Thumb button and valve stem of a vacuum wand, in one piece. Pressing it shuts off the vacuum and lets room air in past the stem.
- Datum: the lower valve seat; heights run up.
- Guide: 4 mm bore from 2.4 to 9.1 mm, in a sleeve 7 mm across. The sleeve rises from a 9.4 mm flange whose top is at 6.5 mm.
- The stem carries a 2.5 x 1.5 O-ring. Its centre is at 1.6 mm at rest, against a seat under the guide, and 1.5 mm lower when pressed.
- Spring: 3.6 mm outside, 2.8 mm inside, on a floor at −7.4 mm. It needs 7.25 mm of length at rest and pushes with 4.8 to 6 N.
- A hard press must not crush the O-ring or close the air gap.
- Gloved thumb, cleanroom, no grease.
- 3,000 a year.

Ungreased sliding suggests acetal, and at this volume it is moulded. The gate sits in the thumb's dish, so the piece is moulded upright and no parting line runs down the stem. The O-ring's groove, 2.7 mm across, is turned afterwards to keep it free of flash.

The stem is 3.85 mm at the head and tapers half a degree a side, so there is always at least 0.15 mm of play in the guide for room air to pass. The 10 mm head is hollow: its skirt drops round the sleeve, which lets the guide be long without a tall button.

Below the groove a 3.6 mm collar takes the spring, and a 2.5 mm pilot runs down inside it. The pilot meets the floor 0.15 mm after the O-ring has landed, so a hard thumb loads the pilot and spares the ring. Even then the head stands at least 0.45 mm clear of sleeve and flange, and air still gets in.

The part in build123d (millimetres):

```python
"""Button."""

from math import radians, sqrt, tan
from build123d import *

DRAFT, CORE_DRAFT = 1, 0.5
LEAD_IN = 0.3
CORD = 1.5
NEST_DEPTH = 7.4
GUIDE_D = 4
BUTTON_D, BUTTON_H, BUTTON_TOP, BUTTON_R = 10, 4, 12.7, 1.2  # pressed home, the head stands clear of the guide's sleeve and flange, and leaves the vent open
DISH_R, DISH_DEPTH, PIP_D = 20, 0.25, 1.6
BUTTON_WALL, BUTTON_ROOF, BUTTON_ROOT_R = 1.1, 1.4, 0.3
VENT_PLAY = 0.15  # room air passes the stem here to free the wafer
GROOVE_D, COLLAR_D, COLLAR_H, PILOT_D = 2.7, 3.6, 1, 2.5
VALVE_RING_D, STROKE, OVERTRAVEL = 2.5, 1.5, 0.15  # pressed harder, the spring's pilot lands on the nest's floor
SEAT_D = 5.5  # both seats are 90 degree cones; the upper one wedges the ring into its groove, which keeps the button in
SQUEEZE = 0.15  # of the 60 Shore A ring in each seat
RING_PROUD = (CORD / 2 - SQUEEZE) * sqrt(2) - (SEAT_D - VALVE_RING_D - CORD) / 2
RING_Z = STROKE + RING_PROUD
COLLAR_Z, PILOT_Z = RING_Z - CORD / 2 - COLLAR_H, STROKE + OVERTRAVEL - NEST_DEPTH


def lean(length, angle=DRAFT):
    return length * tan(radians(angle))


def half_profile(steps, plane=Plane.XZ):
    """The face between an axis and a list of (diameter, place along the axis), to be revolved."""
    with BuildSketch(plane) as profile:
        with BuildLine():
            Polyline((0, steps[0][1]), *[(d / 2, at) for d, at in steps], (0, steps[-1][1]), close=True)
        make_face()
    return profile.sketch


grooved = True

stem, rim, roof = GUIDE_D - VENT_PLAY, BUTTON_TOP - BUTTON_H, BUTTON_TOP - BUTTON_ROOF
skirt, shoulder = BUTTON_D - 2 * BUTTON_WALL, RING_Z + CORD / 2
with BuildPart() as button:
    # A hollow head on its stem, with the spring's collar and pilot
    revolve(half_profile([(BUTTON_D - 2 * lean(BUTTON_H), BUTTON_TOP), (BUTTON_D, rim), (skirt, rim), (skirt - 2 * lean(roof - rim), roof),
                          (stem, roof), (stem - 2 * lean(roof - shoulder, CORE_DRAFT), shoulder), (COLLAR_D, shoulder), (COLLAR_D, COLLAR_Z),
                          (PILOT_D, COLLAR_Z), (PILOT_D - 2 * lean(COLLAR_Z - PILOT_Z), PILOT_Z)]))
    fillet(button.edges().filter_by(GeomType.CIRCLE).group_by(Axis.Z)[-2], BUTTON_ROOT_R)
    fillet(button.edges().sort_by(Axis.Z)[-1], BUTTON_R)
    chamfer(button.edges().sort_by(Axis.Z)[0], LEAD_IN)
    # The thumb's dish, with the gate's pip in its middle
    with Locations((0, 0, BUTTON_TOP - DISH_DEPTH)):
        Sphere(DISH_R, align=(Align.CENTER, Align.CENTER, Align.MIN), mode=Mode.SUBTRACT)
        Cylinder(PIP_D / 2, DISH_DEPTH)
    if grooved:
        with BuildSketch(Plane.XY.offset(shoulder)):
            Circle(GUIDE_D / 2)
            Circle(GROOVE_D / 2, mode=Mode.SUBTRACT)
        extrude(amount=-CORD, mode=Mode.SUBTRACT)

result = button.part
```
